The last joint but one of a welding robot: it tilts in a fork and carries a turning hollow flange. Datum: wrist centre; x across the fork, z away from the tool; mm.
- Tilt drive: face x −45, 60 spigot; M4 on radius 25, at ±y and 35° each side; 4 dowel at z 25.
- Pivot: x 61.5, 22 spigot; M3 at y ±18.5, z ±6. A bevel pinion, 17 across, comes in through it on the tilt axis.
- Fork: inner faces x ±64; drive, 100 across, to x −49.
- Flange bearing: 100 across, 12.9 to 13 wide, top at z −69; clamped from below by eight M4 at (±53, ±24), (±28, ±50.5).
- Gears: 78 across, up to z −55; seal 62 × 5; sleeve 50, up to z −45.
- Side shaft at x 42: needle bearing 14, ball bearing 19 at z −32, bevel wheel 31 above.
- A 22 cable passes down the middle.
- Zeroing notches, 4 wide: the fork's at y 0, below z −54; the flange's at x 0, on its +y side.
- 100 N at z −105; 51 N m peak tilt.
- Light, greased, spatter-proof; 2,000 a year.

It must be light and hold bearings truly, so I cast it in A356 and machine it from five sides. Sand casting suits the two cheeks and the domed floor between them.

The cheeks leave 49.5 mm for the 22 mm cable. One is 21 mm thick and is screwed to the tilt drive. The other is 39 mm, because the side shaft and bevel gears live in it. The bevel room and both bearing seats of that shaft are cut from the top in one line, so its bearings agree.

The drive's screws go in from between the cheeks, where an angled key has little room. Six 5 mm ways through the thick cheek, in line with the screws, let a straight driver reach them.

The flange bearing's seat is 12.85 mm deep. Even the narrowest bearing, 12.9 mm, then stands proud, so the plate below always clamps its ring. Seats for the seal and O-rings keep grease in and spatter out.

The dome's top is at z −39 for the sake of the lip that shields the seal from spatter. Over the edge of the 52 mm sleeve way, where it is thinnest, the lip is 2.7 mm thick. With the top 2 mm lower it would be only 0.8 mm, and a sand casting's surface can be out by 1 mm.

The thick cheek's −y side is left plain. A rib there, out to x 57, would do no work: it would end 7 mm short of the fork's inner face and meet nothing as the housing tilts. It would add about 10 g to a part that must be light.

CAD program (CadQuery, mm):

```python
"""Wrist housing."""

import math
import cadquery as cq

STOCK, GATE_STOCK = 3, 6  # left on the castings' machined faces, and where the runner is cut off
LEAD_IN = 0.5
SQUEEZED = 0.8  # the fitted height of an O-ring or gasket, as a share of its free one
TIGHT = 0.02  # the interference of a large bearing on its journal (m5); small ones take a share of it
NOTCH = 4  # an axis is at its zero when a gauge blade of this thickness enters the notches of both links
PITCH = {3: 0.5, 4: 0.7, 5: 0.8, 6: 1, 8: 1.25, 10: 1.5, 12: 1.75, 16: 2}  # ISO 261 coarse
CLEAR = {3: 3.4, 4: 4.5, 5: 5.5, 6: 6.6, 8: 9, 10: 11, 16: 18}  # ISO 273
WAYS = {"+X": (1, 0, 0), "-X": (-1, 0, 0), "+Y": (0, 1, 0), "-Y": (0, -1, 0), "+Z": (0, 0, 1), "-Z": (0, 0, -1)}


def facing(at, way):
    """The plane through a point that looks along a way."""
    return cq.Plane(origin=at, xDir=(0, 1, 0) if way[1] == "X" else (1, 0, 0), normal=WAYS[way])


def spots(axis, at, points):
    return [{"X": (at, u, v), "Y": (u, at, v), "Z": (u, v, at)}[axis] for u, v in points]


def polar(r, angle, u=0, v=0):
    return u + r * math.cos(math.radians(angle)), v + r * math.sin(math.radians(angle))


def grid(us, vs):
    return [(u, v) for u in us for v in vs]


def block(x0, x1, y0, y1, z0, z1):
    return cq.Workplane("XY", origin=(x0, y0, z0)).box(x1 - x0, y1 - y0, z1 - z0, centered=False)


def corners(points):
    """The circles that round a counter-clockwise polygon of (u, v, radius)."""
    circles = []
    for before, here, after in zip(points[-1:] + points[:-1], points, points[1:] + points[:1]):
        a, b = ((cq.Vector(*p[:2]) - cq.Vector(*here[:2])).normalized() for p in (before, after))
        centre = cq.Vector(*here[:2]) + (a + b) * (here[2] / a.cross(b).Length)
        circles.append((centre.x, centre.y, here[2]))
    return circles


def bearings(circles):
    """For each circle of an outline, the angle at which the tangent to the next one leaves it."""
    return [math.degrees(math.atan2(b[1] - a[1], b[0] - a[0]) - math.acos((a[2] - b[2]) / math.dist(a[:2], b[:2]))) for a, b in zip(circles, circles[1:] + circles[:1])]


def outline(plane, circles):
    """A wire of arcs and tangents, counter-clockwise round circles (u, v, radius)."""
    angles = bearings(circles)
    edges = []
    for k, (u, v, r) in enumerate(circles):
        nu, nv, nr = circles[(k + 1) % len(circles)]
        turn = (angles[k] - angles[k - 1]) % 360
        start, middle, end, after = (
            plane.toWorldCoords(p)
            for p in (
                polar(r, angles[k - 1], u, v),
                polar(r, angles[k - 1] + turn / 2, u, v),
                polar(r, angles[k], u, v),
                polar(nr, angles[k], nu, nv),
            )
        )
        edges += [cq.Edge.makeThreePointArc(start, middle, end), cq.Edge.makeLine(end, after)]
    return cq.Workplane(plane).add(cq.Wire.combine(edges)[0]).toPending()


def spun(way, at, points, profile):
    """Revolves (radius, height) points about a way, at each of the points."""
    tool = cq.Workplane("XZ").polyline(profile).close().revolve(360, (0, 0, 0), (0, 1, 0)).val()
    places = [cq.Location(facing(p, way)) for p in spots(way[1], at, points)]
    return cq.Workplane(obj=cq.Compound.makeCompound([tool.moved(place) for place in places]))


def lying(body, at):
    """The edges that lie in a plane square to the x axis."""
    return [e for e in body.edges().vals() if all(abs(e.positionAt(t).x - at) < 1e-3 for t in (0, 0.4, 1))]


def creases(body, hollow=True, where=lambda p: True):
    """The sharp inside (or outside) edges of a body, which a fillet blends."""
    solid, found = body.solids().val(), []
    for edge in solid.Edges():
        p = edge.positionAt(0.5)
        faces = edge.ancestors(solid, "Face").Faces()
        if len(faces) == 2 and where(p):
            a, b = (f.normalAt(p) for f in faces)
            if math.degrees(a.getAngle(b)) > 8 and solid.isInside(p + (a - b).normalized() * 0.2) == hollow:
                found.append(edge)
    return found


def bored(way, at, d, depth, centre=(0, 0), fit=False, lead=0):
    """A round step. fit: an H7 seat, whose lead-in lies `lead` under the mouth."""
    r = d / 2
    mouth = [(r, 0)]
    if fit:
        mouth = [(r + LEAD_IN, -lead), (r, -lead - LEAD_IN)]
        if lead:
            mouth = [(r, 0), (r, -lead)] + mouth
    return spun(way, at, [centre], [(0, 0), *mouth, (r, -depth), (0, -depth)])


def ring_groove(way, at, spigot, cord=2):
    """A step round a spigot, in which the flange squeezes an O-ring by a fifth; the ring fills 72% of it."""
    return bored(way, at, spigot + 2.7 * cord, SQUEEZED * cord)


def drill_point(d):
    return d / 2 * math.tan(math.radians(20))


def drilled(way, at, points, d, depth):
    return spun(way, at, points, [(0, 0), (d / 2, 0), (d / 2, -depth), (0, -depth - drill_point(d))])


def piloted(way, at, points, size, depth, d, down):
    """A hole that is drilled to d and down before a tap or reamer."""
    return spun(way, at, points, [(0, 0), (size / 2, 0), (size / 2, -depth), (d / 2, -depth), (d / 2, -down), (0, -down - drill_point(d))])


def reamed(way, at, points, d, depth):
    return piloted(way, at, points, d, depth, round(d - 0.2, 1), depth + 1)


def tapped(way, at, points, m, depth):
    return piloted(way, at, points, m, depth, round(m - PITCH[m] + 0.01, 1), depth + 2 * PITCH[m])


def zero_notch(plane, at, floor, mouth, depth):
    return (
        cq.Workplane(plane)
        .workplane(offset=at)
        .center(0, (floor + mouth) / 2)
        .slot2D(abs(mouth - floor) + NOTCH, NOTCH, 90)
        .extrude(depth)
    )


TIP_R = 54
R5_OUTPUT_D = 60
R5_OUTPUT_SCREWS = [polar(25, side + step) for side in (0, 180) for step in (-35, 0, 35)]
R5_DOWEL, ZERO5 = (0, 25), (-56, -64)
WRIST_UNDER = -82
WRIST_HALF, WRIST_FRONT, DOME_TOP = 61, 57, -39  # the dome leaves a lip of 2.7 mm over the sleeve way's edge
CHEEK5_OUT, CHEEK5_IN, CHEEK6_IN, CHEEK6_OUT, CHEEK6_TOP = -48, -25, 22.5, 61.5, 43
FLANGE_BORE = 44
WRIST_MODULE = 1
SIDE_TEETH = 12
RING_TEETH = 72
SIDE_X = WRIST_MODULE * (SIDE_TEETH + RING_TEETH) / 2
ROLLER_TOP, SIDE_BEARING, SEAL_CORD = WRIST_UNDER + 13, -32, 1.5
ROLLER_NIP = 0.15  # the crossed roller bearing is 12.9 to 13 wide, so the plate always bears on its ring
WRIST_FACE, GEAR_ROOM_TOP, CHEEK5_SCREWS = WRIST_UNDER + ROLLER_NIP, ROLLER_TOP + 14.5, CHEEK5_IN - 2
PLATE6_SCREWS = grid((-53, 53), (-24, 24)) + grid((-28, 28), (-50.5, 50.5))
ZERO6 = WRIST_FRONT - 1, WRIST_FRONT + 6
DRIVER_WAY = 5  # through the thick cheek, in line with each screw of the tilt drive, and plugged flush
TRUNNION_SCREWS = grid((-18.5, 18.5), (-6, 6))
WRIST_PLUGS, GEAR_ROOM_PLUGS, PLUG_BOSS, PLUG_FACE = [(SIDE_X - 5, -7)], grid((-30, 30), [-58]), 17, -WRIST_FRONT - 1


def wrist_plan(left=WRIST_HALF):
    return corners([(x, y, 14) for x, y in ((-44, -WRIST_FRONT), (44, -WRIST_FRONT), (left, -38), (left, 38), (44, WRIST_FRONT), (-44, WRIST_FRONT), (-WRIST_HALF, 38), (-WRIST_HALF, -38))])


def wrist_skin():
    dome = cq.Edge.makeTangentArc(cq.Vector(0, 0, DOME_TOP), cq.Vector(1, 0, 0), cq.Vector(100, 0, -78))
    rim = cq.Wire.makePolygon([cq.Vector(100, 0, -78), cq.Vector(100, 0, -90), cq.Vector(0, 0, -90), cq.Vector(0, 0, DOME_TOP)])
    skin = (
        cq.Workplane("XZ")
        .add(cq.Wire.combine([dome, *rim.Edges()])[0])
        .toPending()
        .revolve(360, (0, 0, 0), (0, 1, 0))
    )
    for inner, outer, side in (
        (CHEEK5_IN, -70, [(0, 0, 45), (-32, -82, 6), (32, -82, 6)]),
        (CHEEK6_IN, 72, corners([(-36, -88, 5), (36, -88, 5), (36, 24, 10), (21, CHEEK6_TOP, 6), (-21, CHEEK6_TOP, 6), (-36, 24, 10)])),
    ):
        cheek = outline(cq.Plane.named("YZ", (inner, 0, 0)), side).extrude(outer - inner)
        skin = skin.union(cheek.newObject(lying(cheek, inner) + lying(cheek, outer)).fillet(4))
    skin = skin.newObject(creases(skin)).fillet(12)

    plan = cq.Plane.named("XY", (0, 0, WRIST_UNDER - STOCK))
    skin = skin.intersect(outline(plan, wrist_plan(CHEEK6_OUT + STOCK)).extrude(60 - WRIST_UNDER + STOCK))
    skin = skin.newObject(creases(skin, False, lambda p: p.z > WRIST_UNDER)).fillet(4)
    skin = skin.cut(block(-70, CHEEK5_OUT - STOCK, -70, 70, 1 - TIP_R, 70))

    # bosses of the grease plugs
    bosses = (
        cq.Workplane("XZ", origin=(0, -34, 0))
        .pushPoints(GEAR_ROOM_PLUGS)
        .circle(PLUG_BOSS / 2)
        .extrude(-34 - PLUG_FACE)
        .faces("<Y")
        .edges()
        .fillet(3)
    )
    return skin.union(bosses)


housing = wrist_skin()

# underside
housing = (
    housing.cut(block(-70, 70, -66, 66, WRIST_FACE - GATE_STOCK - 1, WRIST_FACE))
    .cut(bored("-Z", WRIST_FACE, 100, ROLLER_TOP - WRIST_FACE, fit=True, lead=SEAL_CORD * SQUEEZED - ROLLER_NIP))  # bearing seat
    .cut(ring_groove("-Z", WRIST_UNDER, 100, SEAL_CORD))
    .cut(bored("-Z", ROLLER_TOP - 1, 88, GEAR_ROOM_TOP - ROLLER_TOP + 1))  # gear room
    .cut(bored("-Z", ROLLER_TOP - 1, 15.5, GEAR_ROOM_TOP - ROLLER_TOP + 1, (SIDE_X, 0)))  # pinion room
    .cut(bored("-Z", GEAR_ROOM_TOP, 62, 5.5, fit=True))  # seal seat
    .cut(bored("-Z", ROLLER_TOP + 20, 52, 5))  # sleeve way
    .cut(bored("-Z", ROLLER_TOP + 25, FLANGE_BORE, 17))  # cable way
    .cut(tapped("-Z", WRIST_FACE, PLATE6_SCREWS, 4, 11))  # plate screws
    .cut(zero_notch("XY", WRIST_FACE, *ZERO6, 6))
)

# reducer face
housing = (
    housing.cut(block(CHEEK5_OUT - 14, CHEEK5_OUT, -58, 58, -TIP_R - 1, 50))
    .cut(bored("-X", CHEEK5_OUT, R5_OUTPUT_D, 3, fit=True))  # output seat
    .cut(drilled("-X", CHEEK5_OUT + 3, R5_OUTPUT_SCREWS, CLEAR[4], 21))  # output screws
    .cut(reamed("-X", CHEEK5_OUT + 3, [R5_DOWEL], 4, 6))  # output dowel
)

# trunnion face
housing = (
    housing.cut(block(CHEEK6_OUT, CHEEK6_OUT + STOCK + 1, -42, 42, -84, 46))
    .cut(bored("+X", CHEEK6_OUT, 22, 12, fit=True, lead=SEAL_CORD * SQUEEZED))  # trunnion seat
    .cut(ring_groove("+X", CHEEK6_OUT, 22, SEAL_CORD))
    .cut(drilled("+X", CHEEK6_OUT, R5_OUTPUT_SCREWS, DRIVER_WAY, CHEEK6_OUT - CHEEK6_IN + 1))  # driver ways
    .cut(tapped("+X", CHEEK6_OUT, TRUNNION_SCREWS, 3, 8))  # trunnion screws
    .cut(tapped("+X", CHEEK6_OUT, [(0, SIDE_BEARING + 10)], 4, 12))  # spacer screw
    .cut(zero_notch("YZ", CHEEK6_OUT, *ZERO5, -3))
)

# screw face, bevel room and grease ports
housing = (
    housing.cut(block(CHEEK5_SCREWS, CHEEK5_SCREWS + 24, -58, 58, 46 - 65, 46).edges("|Z").fillet(11))
    .cut(bored("+Z", CHEEK6_TOP, 32, CHEEK6_TOP + 18, (SIDE_X, 0), fit=True))  # bevel room
    .cut(bored("+Z", -18, 19 - TIGHT / 2, -18 - SIDE_BEARING, (SIDE_X, 0), fit=True))  # side bearing seat
    .cut(reamed("+Z", SIDE_BEARING, [(SIDE_X, 0)], 14 - 2 * TIGHT, 24))  # needle bearing seat
    .cut(tapped("-Y", -36, WRIST_PLUGS, 6, 24))  # grease port
    .cut(tapped("-Y", PLUG_FACE, GEAR_ROOM_PLUGS, 6, 28))  # grease plugs
)

result = housing
```
